A welding positioner with a cantilevered load stands on this plate, which ties it to a concrete floor. 40 a year, indoors, among weld spatter.

Positions are from the plate's centre, x toward the load.
- The machine's foot, 738 × 924 mm and 25.4 mm thick, has holes for M16 screws at x −342, −122, 12 and 342, each at y ±292 and ±404. Jack screws in the foot press on the plate at the same x, y ±348.
- Eight adjusting blocks, 76 × 25.4 mm, push the foot into place. Four lie along x at (±282, ±496), four along y at (±419, ±333). Each has two M10 screws, 24 mm either side of its middle.
- The floor takes M20 chemical anchors, set through the plate.
- Worst load: 71 kN downward at x = 1,118 during an emergency stop.

The load lies outside any reasonable plate, so the anchors have to hold the rear down. I make the plate 944 × 1,114 mm, which leaves room for twelve 26 mm anchor holes round the foot and blocks. Holes of 22 mm would pass an M20 rod, but not the bit that drills the concrete for it, which is 22 to 24 mm and cuts slightly over its size. The anchors are set through the plate, so the bit has to pass, and the gap round each rod is filled with the anchor's mortar.

The load tips about the front edge: 71 × (1,118 − 472) = 45.9 kN m. The rear row, 911 mm behind that edge, pulls with 50 kN, or 12.6 kN on each of its four anchors. From there to the foot's last screws is 97 mm, which bends the plate to about 28 MPa at 31.75 mm thickness. The front bends more: its edge carries 71 + 50 = 121 kN, 103 mm ahead of the foot's front edge, which presses on the plate there and bends it to about 67 MPa. Mild steel of this thickness yields at 225 MPa.

The thickness is set by the threads. The sixteen M16 and sixteen M10 holes are tapped straight through, about two diameters deep for the M16, so no nuts are needed under a plate that lies on concrete.

Mild steel plate is plasma-cut, drilled and tapped in a jig, then painted. The outline is chamfered 0.5 mm on both faces, because hands meet it.

CAD program (CadQuery, mm):

```python
"""Floor plate."""

import cadquery as cq

PLATE_32 = 31.75
EDGE_BREAK = 0.5  # chamfer of the cut edges that a hand meets


def mirrored(points, x=False, y=False):
    """The points, and their images across the middle lines."""
    return [(a * u, b * v) for u, v in points for a in ((1, -1) if x and u else (1,)) for b in ((1, -1) if y and v else (1,))]


def corners(u, v):
    return mirrored([(u, v)], x=True, y=True)


FLOOR_L, FLOOR_W, FLOOR_CORNER = 944, 1114, 12
ANCHOR_D = 26  # passes the masonry bit for M20 chemical anchors
ANCHORS = mirrored([(439, 508), (171, 508), (439, 225)], x=True, y=True)
FOOT_L = 738
FOOT_W = 924
FOOT_ROWS = (-342, -122, 12, 342)
FOOT_BOLTS = mirrored([(x, y) for x in FOOT_ROWS for y in (404, 292)], y=True)
ADJUSTER_SCREWS = [(-24, 0), (24, 0)]
SIDE_GAP, END_GAP = 34, 50  # foot's edge to the middle of a block
ADJUSTERS = [(x, y, 0 if y < 0 else 180) for x, y in corners(282, FOOT_W / 2 + SIDE_GAP)] + [(x, y, -90 if x < 0 else 90) for x, y in corners(FOOT_L / 2 + END_GAP, 333)]


def make_floor_plate():
    return (
        cq.Workplane("XY")
        .box(FLOOR_L, FLOOR_W, PLATE_32, centered=(True, True, False))
        .edges("|Z")
        .fillet(FLOOR_CORNER)
        .faces("<Z or >Z")
        .edges()
        .chamfer(EDGE_BREAK)
        .faces(">Z")
        .workplane(origin=(0, 0, PLATE_32))
        .pushPoints(ANCHORS)
        .hole(ANCHOR_D)
        .pushPoints(FOOT_BOLTS)
        .hole(16)
        .pushPoints([(x + u, y) if turn % 180 == 0 else (x, y + u) for x, y, turn in ADJUSTERS for u, _ in ADJUSTER_SCREWS])
        .hole(10)
    )


result = make_floor_plate()
```
